- Inboard half of a robot's rigid left arm, which joins its shoulder to a handlebar.
- Datum: the shoulder's axis on the arm's seam. In mm, x runs along the arm to the fist, y forward, z toward the robot.
- Outer half: meets at z 0, with a 2 high lip. Seam outline: y −35 to 24 at x 20, −42 to 11 at x 140, −22 to 15 at x 270, −21 to 34 at the fist. Its 5.8 bosses for 2.9 screws end at z −10, at (50, −8), (112, −13) and (309, 14).
- Shoulder: an M4 rivet nut, face at z 51, behind a 16.5 hole in the torso; the bolt comes from outboard.
- Handlebar: 10 rod through the fist at x 329.5; its 33 sleeve ends at z 21.7.
- No screw may show from outside.
- Load: a 19 N pull at the fist. Indoor use.
- Yearly need: 2,000.

The pull is small, so a 2.5 mm ABS shell can be the structure itself. I injection-mould it as half an arm, drawn toward the robot.

A hollow spigot grows from the shoulder to z 51 and seats on the rivet nut. It tapers from 15 to 14 mm, so it passes the torso's 16.5 mm hole. The M4 bolt runs down its 9 mm bore and clamps a 2.5 mm floor at the tip, so the arm is drawn against the frame and not against the torso's shell.

Three screw wells open on the inboard side, where nobody sees them. They reach 11.2 mm past the seam, and the last 1.2 mm slips over the outer half's bosses. A rebate takes the outer half's lip and keeps the seam flush.

In the fist a round recess, 35.4 mm across with its floor at z 21, faces the end of the handlebar's sleeve with 0.7 mm of play; a 10.2 mm hole passes the rod. Elbow plate, sunk band and grooves are styling. The plate stands 1.6 mm proud. With no hollow behind it, the wall there would be 4.1 mm thick, and would cool slowly and sink. So the inside is hollowed 1.6 mm deeper behind the plate, up to 2.5 mm inside its edges, which keeps the wall at 2.5 mm. A hollow as wide as the plate would leave only 0.9 mm along those edges.

CAD program (CadQuery, mm):

```python
"""Left inner arm."""

import math
import cadquery as cq

Z = cq.Vector(0, 0, 1)
WALL, GAP = 2.5, 0.2
SHELL_DRAFT, BOSS_DRAFT = 1.5, 0.6
CORNER_R, ROOT_R = WALL / 2, 1  # inside corners between walls; half of ROOT_R rounds the floor of the spigot's bore
BOSS_D = 5.8
WELL_BORE, WELL_WALL, NEST, NEST_PLAY = 7.4, 1.5, 1.2, 1  # a screw's well, whose tip nests over the boss
CLEAR = {2.9: 3.6, 3: 3.4, 3.5: 4, 4: 4.5, 5: 5.5, 8: 8.4}
LAP_LAND = 1.2
LAP_HIGH = 2
SEAM_WIDE, SEAM_DEEP, SUNK = 1, 0.5, 1.2  # styling lines and sunk panels
LEG_X = 70
TUBE = 20
SHOULDER, BAR_Y, BAR_Z = cq.Vector(132, 0, 730), -248, 513
ARM_LONG = math.hypot(BAR_Y, BAR_Z - SHOULDER.z)
ARM = [(-26, -27, 23, 27, 0.6), (20, -35, 24, 30, 0.6), (55, -39, 24, 30.5, 0.6), (140, -42, 11, 27, 0.64), (180, -39, 8, 25, 0.6), (207, -35, 9, 24, 0.58), (275, -22, 15, 19.5, 0.56)]
FIST = [(262, -18, 11, 14.5, 0.55), (279, -17, 12, 14.5, 0.55), (292, -19, 21, 21.5, 0.6), (308, -21, 31, 26, 0.66), (324, -21, 34, 27, 0.68), (356, -21, 34, 27, 0.68)]
ELBOW_BAND, ELBOW_PLATE, ELBOW_PROUD, ARM_SEAMS = (143, 174), ((138, 188), (-31, 1)), 1.6, (207, 259, 266)
ARM_SCREWS, ARM_JOINT = [(50, -8), (112, -13), (309, 14)], 10
SPIGOT_D, SPIGOT_END = 15, LEG_X + TUBE / 2 + 1
GRIP_HALF = 21
GRIP_D = 35
ROD_D = 10
ARM_LAPS = [(x, (-50, 50), (-5, 5)) for x in ((-4, 130), (178, 204), (211, 256), (286, 346))]


def slope(degrees):
    return math.tan(math.radians(degrees))


def arch(x, y0, y1, height, full, tilt, foot):
    lean, mid = min(slope(SHELL_DRAFT) * height, 0.3 * (y1 - y0)), (y0 + y1) / 2

    def at(y, z):
        return cq.Vector(x + tilt * z, y, z)

    root0, root1, top = at(y0, foot), at(y1, foot), at(mid, height)
    knee0, knee1 = at(y0 + lean, height), at(y1 - lean, height)
    return cq.Wire.assembleEdges([
        cq.Edge.makeBezier([root0, root0 + (knee0 - root0) * full, top + (knee0 - top) * full, top]),
        cq.Edge.makeBezier([top, top + (knee1 - top) * full, root1 + (knee1 - root1) * full, root1]),
        cq.Edge.makeLine(root1, root0),
    ])


def even(rows, count):
    """Rows on curves that pass through the given ones and never overshoot them, closer together where the outline turns."""
    steps = [math.hypot(b[0] - a[0], max(abs(v - u) for u, v in zip(a[1:4], b[1:4]))) for a, b in zip(rows, rows[1:])]
    rates = [[(v - u) / h for u, v in zip(a, b)] for a, b, h in zip(rows, rows[1:], steps)]
    slopes = [rates[0], *([2 * p * q / (p + q) if p * q > 0 else 0 for p, q in zip(a, b)] for a, b in zip(rates, rates[1:])), rates[-1]]
    marks, out = [0], []
    for h in steps:
        marks.append(marks[-1] + h ** 0.7)
    for i in range(count):
        s = i * marks[-1] / (count - 1)
        k = min(sum(mark <= s for mark in marks), len(steps)) - 1
        t, h = (s - marks[k]) / (marks[k + 1] - marks[k]), steps[k]
        out.append([(1 + 2 * t) * (1 - t) ** 2 * a + t * (1 - t) ** 2 * h * p + t * t * (3 - 2 * t) * b + t * t * (t - 1) * h * q for a, b, p, q in zip(rows[k], rows[k + 1], slopes[k], slopes[k + 1])])
    return out


def thinned(rows, wall):
    """The rows of the room inside: sizes 1 to 3 each move in by the wall, and by more where they slope."""
    near = [(rows[max(k - 1, 0)], rows[min(k + 1, len(rows) - 1)]) for k in range(len(rows))]
    return [[r[0], *(r[i] + way * wall * math.hypot(1, (b[i] - a[i]) / (b[0] - a[0])) for i, way in enumerate((1, -1, -1), 1)), *r[4:]] for r, (a, b) in zip(rows, near)]


def closing(row, depth, how):
    """Rows that close an end over depth: a "dome", a fuller "cap", or "flat" with an edge of that radius."""
    x, y0, y1, height, full, tilt = row
    mid, out = (y0 + y1) / 2, []
    for turn in {"dome": (10, 25, 45, 68, 90), "cap": (8, 25, 45, 68, 90), "flat": (12, 50, 90)}[how]:
        f, along = math.sin(math.radians(turn)), x + depth * (1 - math.cos(math.radians(turn)))
        edge = abs(depth) * (1 - f)
        sizes = (y0 + edge, y1 - edge, height - edge) if how == "flat" else (mid + (y0 - mid) * f, mid + (y1 - mid) * f, height * f ** (0.6 if how == "cap" else 1))
        lean = math.copysign(0.03 * (1 - f), depth) * (how != "flat")  # draft at the tip
        out.append([along, *sizes, full, tilt + lean])
    return out


def half_body(rows, wall=0.0, start=None, end=None, count=24):
    """The solid under the arches. With wall: the room inside it, which runs 1 past z = 0 and past an open end.
    start, end: (depth, how) closes that end; None leaves it square and open."""
    rows = [[*r, 0] for r in rows]
    if wall:
        rows = thinned(rows, wall)
    for way, how in ((1, start), (-1, end)):
        first, *rest = rows[::way]
        first[0] += way * (wall if how else -bool(wall))
        rows = ((closing(first, way * (how[0] - wall), how[1]) if how else [first]) + rest)[::way]
    return cq.Workplane(obj=cq.Solid.makeLoft([arch(*r, -bool(wall)) for r in even(rows, count)]))


def skin_between(x0, x1, depth):
    """A short length of the arm, its surface lowered by depth."""
    fine = even(ARM, 200)
    wires = []
    for x in (x0, (x0 + x1) / 2, x1):
        r = min(fine, key=lambda row: abs(row[0] - x))
        wires.append(arch(x, r[1] + depth, r[2] - depth, r[3] - depth, r[4], 0, -1))
    return cq.Workplane(obj=cq.Solid.makeLoft(wires))


def sunk_band(x0, x1, depth, y=(-60, 60)):
    """What a groove or a sunk panel takes off the arm's surface."""
    return block((x0, x1), y, (-0.5, 80)).cut(skin_between(x0 - 2, x1 + 2, depth))


def block(x, y, z):
    """A box between these pairs of coordinates."""
    return cq.Workplane().box(x[1] - x[0], y[1] - y[0], z[1] - z[0], centered=False).translate((x[0], y[0], z[0]))


def rod(at, way, d, length, draft=0.0):
    """A round bar from a point; with draft it grows along its way."""
    if draft:
        return cq.Workplane(obj=cq.Solid.makeCone(d / 2, d / 2 + length * slope(draft), length, at, way))
    return cq.Workplane(obj=cq.Solid.makeCylinder(d / 2, length, at, way))


def arm_skin(wall=0.0):
    return half_body(ARM, wall, (18, "dome"), (5, "flat"), count=30).union(half_body(FIST, wall, end=(28, "cap"), count=20))


def styled_arm():
    """The arm's skin with its elbow plate, the sunk band in the crook and the lines between its segments."""
    along, across = ELBOW_PLATE
    plate = skin_between(along[0] - 2, along[1] + 2, -ELBOW_PROUD).intersect(block(along, across, (0, 40)))
    styled = arm_skin().union(plate).cut(sunk_band(*ELBOW_BAND, SUNK, y=(across[1] + 3, 60)))
    for x in ARM_SEAMS:
        styled = styled.cut(sunk_band(x, x + SEAM_WIDE, SEAM_DEEP))
    return styled


def elbow_hollow():
    """The room behind the elbow plate, which keeps a wall's thickness inside its edges."""
    along, _ = ELBOW_PLATE
    inside = block(*((a + WALL, b - WALL) for a, b in ELBOW_PLATE), (0, 40))
    return skin_between(along[0] - 2, along[1] + 2, WALL - ELBOW_PROUD).intersect(inside)


def arm_rebate():
    """What is taken out of the shell's rim, for the other shell's lip."""
    section = arm_skin(LAP_LAND).val().intersect(cq.Face.makePlane(2000, 2000))
    lips = []
    for zone in ARM_LAPS:
        within = block(*((a - 2 * GAP, b + 2 * GAP) for a, b in zone)).val()
        for face in section.Faces():
            for part in face.intersect(within).Faces():
                lips.append(cq.Solid.extrudeLinear(part.moved(cq.Location((0, 0, -0.5))), Z * (LAP_HIGH + GAP + 0.5)))
    return cq.Workplane().newObject(lips)


# The room inside, which leaves a wall behind the round recess in the side of the fist
seat_at = cq.Vector(ARM_LONG, 0, GRIP_HALF)
hollow = (
    arm_skin(WALL)
    .cut(rod(seat_at - Z * WALL, Z, GRIP_D + 2 * WALL, 12, 2))
    .faces().filter(lambda f: f.geomType() in ("CONE", "PLANE") and f.Center().z > GRIP_HALF - WALL - 0.1)
    .edges("%BSPLINE").fillet(CORNER_R)
    .union(elbow_hollow())
    .union(arm_rebate())
)

# Wells that take a screw from outside down to their floor; they stand out past the parting plane
screws = [cq.Vector(x, y, -ARM_JOINT) for x, y in ARM_SCREWS]
for at in screws:
    hollow = hollow.cut(rod(at - Z * NEST, Z, WELL_BORE + 2 * WELL_WALL, 60, BOSS_DRAFT))
arm = styled_arm().cut(hollow)
for at in screws:
    arm = arm.union(rod(at - Z * NEST, Z, WELL_BORE + 2 * WELL_WALL, ARM_JOINT + NEST, BOSS_DRAFT))
arm = arm.cut(rod(seat_at, Z, GRIP_D + 2 * GAP, 12, 2))
for at in screws:
    arm = (
        arm.cut(rod(at + Z * WALL, Z, WELL_BORE, 60, BOSS_DRAFT))
        .cut(rod(at - Z, Z, CLEAR[2.9], WALL + 2))
        .cut(rod(at, -Z, BOSS_D + NEST_PLAY, NEST + 1))
    )

# The spigot, rounded where it meets the skin, with its bore and screw hole
foot, reach_in = cq.Vector(0, 0, 22), SHOULDER.x - SPIGOT_END
spigot = rod(Z * reach_in, -Z, SPIGOT_D - 1, reach_in - foot.z, 1).cut(arm_skin(WALL - 0.5))
bore = rod(Z * (reach_in - WALL), -Z, SPIGOT_D - 1 - 2 * WALL, reach_in - WALL, 1).faces(">Z").edges().fillet(ROOT_R / 2)
arm = (
    arm.union(spigot)
    .edges(cq.selectors.BoxSelector((-9, -9, foot.z), (9, 9, 40), boundingbox=True))
    .fillet(CORNER_R)
    .cut(bore)
    .cut(rod(foot, Z, CLEAR[4], reach_in))
    .cut(rod(cq.Vector(ARM_LONG, 0, 0), Z, ROD_D + GAP, 30))
)

result = arm
```
